This arm locates the top of a driven wheel's carrier while a coil spring works through the middle of it. From the point where the axle crosses the hinge line, the hinges lie 92 mm ahead and 52 mm behind, in brackets 30.2 mm wide inside, on 14 mm bushes with 1 mm flanges.

The carrier's pivot is 143 mm outward, on an M8 bolt parallel to the hinges, through a stack 29.9 mm wide. The spring, 42 mm in diameter, crosses the arm's plane 40 mm ahead of the axle and about 20 mm outward, at some 42 degrees from square, and shifts as the wheel rises.

Hard cornering loads the arm with 390 N along its length, and braking adds 215 N fore and aft; no spring force reaches it. It lives in road dirt. Left and right wheels together take 400 a year.

The loads are small; the spring's path and the pivots decide the shape. Two legs run from the hinge eyes to an outer fork and leave an opening that reaches 70 to 78 mm outward. The slanting spring fills about 49 mm of that at the arm's middle plane and some 9 mm more at its face, so it has room to shift.

The arm is routed from 20 mm 6061-T6 plate. That thickness comes from the bushes: a 14 mm bore leaves 3 mm of metal above and below. Each hinge eye is 27.7 mm long, or 29.7 with both flanges in, so it slides into its 30.2 mm bracket.

The fork takes the carrier's stack in a 30 mm gap between 13 mm prongs, drilled 8.1 mm right through. Should one prong take all the braking load, it bears 215 x 22/(20 x 13²/6) = 8 MPa. The hinge and fork ends are rounded by 8 mm so that they can swing close to their neighbours.

The model, in build123d:

```python
"""Rear upper wishbone."""

import math
from build123d import *

AXLE_Z = 162
LOWER_PIVOT, UPPER_PIVOT, SHOCK_TOP = (121, 165), (128, 243), (128, 276)
BRACKET_AT, SHOCK_AT = {-1: (-52, 52), 1: (-92, 52)}, {-1: 0, 1: -40}
OUTER_Y, OUTER_DZ = {-1: 241, 1: 266}, 43  # ball joints in front, pins at the rear
FORK_W = 30
ARM_T, ARM_END_R, ARM_CORNER_R, EYE_W, PRONG_W = 20, 8, 5.5, 27.7, 13
SHAFT_CHANNEL = (20, 3)  # across both faces of a rear lower wishbone: 2 mm of room for the half shaft when the wheel hangs
BUSH_D = 14
FRONT_SHOCK_S = 75  # from the pivot along the lower wishbone
LOCK_NUT_AT = 20
LOWER_JOINT_D = 25
JOINT_EYE_R, JOINT_EYE_T, JOINT_EYE_STEP = 19, 12, 24  # its eye bears 18 MPa at the step
SHOCK_ROOM = 16
X = Vector(1, 0, 0)
Y = Vector(0, 1, 0)


def facing(point, z_dir, x_dir=None):
    """A place whose z axis points along z_dir."""
    z_dir = Vector(z_dir).normalized()
    x_dir = Vector(x_dir) if x_dir is not None else Y if abs(z_dir.X) > 0.8 else X
    return Plane(Vector(point), x_dir - z_dir * x_dir.dot(z_dir), z_dir).location


def both_sides(half):
    """A half outline and its mirror image in the second coordinate."""
    return [*half, *[(a, -b, *r) for a, b, *r in reversed(half) if b]]


def outline(points, radius=0):
    """A flat face through points; a point's third number, or radius, rounds its corner."""
    with BuildSketch() as face:
        with BuildLine():
            Polyline(*[p[:2] for p in points], close=True)
        make_face()
        for p in points:
            if r := p[2] if len(p) > 2 else radius:
                fillet(face.vertices().sort_by_distance((p[0], p[1], 0))[0], r)
    flat = face.sketch.face()
    return flat if flat.normal_at().Z > 0 else -flat


def turned(profile):
    """A solid of revolution about z from (radius, z) points."""
    return Solid.revolve(Plane.XZ * outline(profile), 360, Axis.Z)


def bore(point, way, diameter, depth, tip=False):
    """A hole from point along way; tip adds the drill's cone."""
    r = diameter / 2
    return facing(point, way) * turned([(0, 0), (r, 0), (r, depth), (0, depth + (0.6 * r if tip else 0))])


def tapped(point, way, size, depth):
    """A blind tapped hole: the thread at its major diameter, then the tap drill's run-out and cone."""
    r, core, end = size / 2, (size - PITCH[size]) / 2, depth + 2 * PITCH[size]
    return facing(point, way) * turned([(0, 0), (r, 0), (r, depth), (core, depth), (core, end), (0, end + 0.6 * core)])


def cut(*tools):
    add(list(tools), mode=Mode.SUBTRACT)


PITCH = {3: 0.5, 4: 0.7, 5: 0.8, 6: 1, 8: 1.25, 10: 1.5}


def arm_ends(end, upper):
    """(y, z) of a wishbone's inner pivot and outer joint."""
    return (UPPER_PIVOT, (OUTER_Y[end], AXLE_Z + OUTER_DZ)) if upper else (LOWER_PIVOT, (OUTER_Y[end], AXLE_Z - OUTER_DZ))


def arm_length(end, upper):
    return math.dist(*arm_ends(end, upper))


def along_arm(end, s):
    a, b = (Vector(p) for p in arm_ends(end, False))
    return a + (b - a).normalized() * s


SHOCK_L = (along_arm(-1, FRONT_SHOCK_S) - Vector(SHOCK_TOP)).length


def shock_station(end):
    """Where on the lower wishbone a shock of the common length ends."""
    to_top = Vector(SHOCK_TOP) - Vector(LOWER_PIVOT)
    foot = to_top.dot(along_arm(end, 1) - Vector(LOWER_PIVOT))
    return foot + math.sqrt(SHOCK_L**2 - to_top.length**2 + foot**2)


def arm_outline(end, upper):
    """A wishbone from above: x along the pivots, y out toward the wheel."""
    length, r, e, back = arm_length(end, upper), ARM_CORNER_R, EYE_W / 2, -ARM_T / 2
    (u0, u1), u, s, slot = BRACKET_AT[end], SHOCK_AT[end], shock_station(end), FORK_W / 2
    if end < 0:
        eye = [(slot + 17, s - 10, r), (slot + 17, s + 10, r), (JOINT_EYE_R, length - 14, 20), (JOINT_EYE_R, length + JOINT_EYE_R, JOINT_EYE_R - 1)]
        outer = [(u1 + e, 22, 12), (11, length - LOCK_NUT_AT - 5, 0)] if upper else [(u1 + e, 22, 12), *eye]
        inner = [(17, 70, 12), (u1 - e, 20, 12)] if upper else [(slot, s + SHOCK_ROOM, r), (slot, s - 10, 0), (23, s - 19, r), (u1 - e, 18, 12)]
        flip = lambda points: [(-x, y, f) for x, y, f in reversed(points)]
        return [(u1 + e, back, 0), *outer, *flip(outer), (u0 - e, back, 0), (u0 + e, back, 0), *flip(inner), *inner, (u1 - e, back, 0)]
    prong, tip = slot + PRONG_W, length + ARM_T / 2
    fork = [(prong, tip, 0), (slot, tip, 0), (slot, length - 22, r), (-slot, length - 22, r), (-slot, tip, 0), (-prong, tip, 0), (-prong, length - 36, 12)]
    if upper:
        side = [(-70, 86, 15)]
        inner = [(u - 17, 70, 12), (8, 78, 12)]
    else:
        side = [(u - slot - 17, s + 20, r), (u - slot - 17, s - 10, r)]
        inner = [(u - 23, s - 19, r), (u - slot, s - 10, 0), (u - slot, s + SHOCK_ROOM, r), (u + slot, s + SHOCK_ROOM, r), (u + slot, s - 9, 3), (14, s - 9, 12)]
    return [(u1 + e, back, 0), (u1 + e, 22, 12), (prong, length - 44, 20), *fork, *side, (u0 - e, 22, 12), (u0 - e, back, 0), (u0 + e, back, 0), (u0 + e, 18, 12), *inner, (u1 - e, 20, 12), (u1 - e, back, 0)]


end = 1
upper = True

length, e, slot = arm_length(end, upper), EYE_W / 2, FORK_W / 2
with BuildPart() as arm:
    extrude(outline(arm_outline(end, upper)), ARM_T / 2, both=True)
    ends = arm.edges().filter_by(Axis.X).group_by(Axis.Y)
    fillet(ends[0] + ends[-1] if end > 0 else ends[0], ARM_END_R)
    cut(*[bore((u - e, 0, 0), X, BUSH_D, EYE_W) for u in BRACKET_AT[end]])
    if end < 0 and upper:
        cut(tapped((0, length - LOCK_NUT_AT - 5, 0), -Y, 10, 17))
    elif end < 0:  # the same from both sides, as the piece is turned over for the left
        with Locations(*[(0, length - JOINT_EYE_STEP, side * (JOINT_EYE_T + ARM_T) / 2) for side in (-1, 1)]):
            Box(4 * JOINT_EYE_R, 3 * JOINT_EYE_R, ARM_T, align=(Align.CENTER, Align.MIN, Align.CENTER), mode=Mode.SUBTRACT)
        r, face = LOWER_JOINT_D / 2, JOINT_EYE_T / 2
        cut(Pos(0, length, 0) * turned(both_sides([(0, face), (r + 0.5, face), (r, face - 0.5)])))
    else:
        cut(bore((-slot - PRONG_W, length, 0), X, 8.1, FORK_W + 2 * PRONG_W))
    if not upper:
        u, s = SHOCK_AT[end], shock_station(end)
        cut(bore((u - slot - 17, s, 0), X, 8.1, 17), bore((slot, s, 0), X, 8, 17) if end < 0 else tapped((u + slot, s, 0), X, 8, 15))
    if end > 0 and not upper:
        with Locations((0, length / 2, -ARM_T / 2), (0, length / 2, ARM_T / 2)):
            Box(SHAFT_CHANNEL[0], length, 2 * SHAFT_CHANNEL[1], mode=Mode.SUBTRACT)

result = arm.part
```
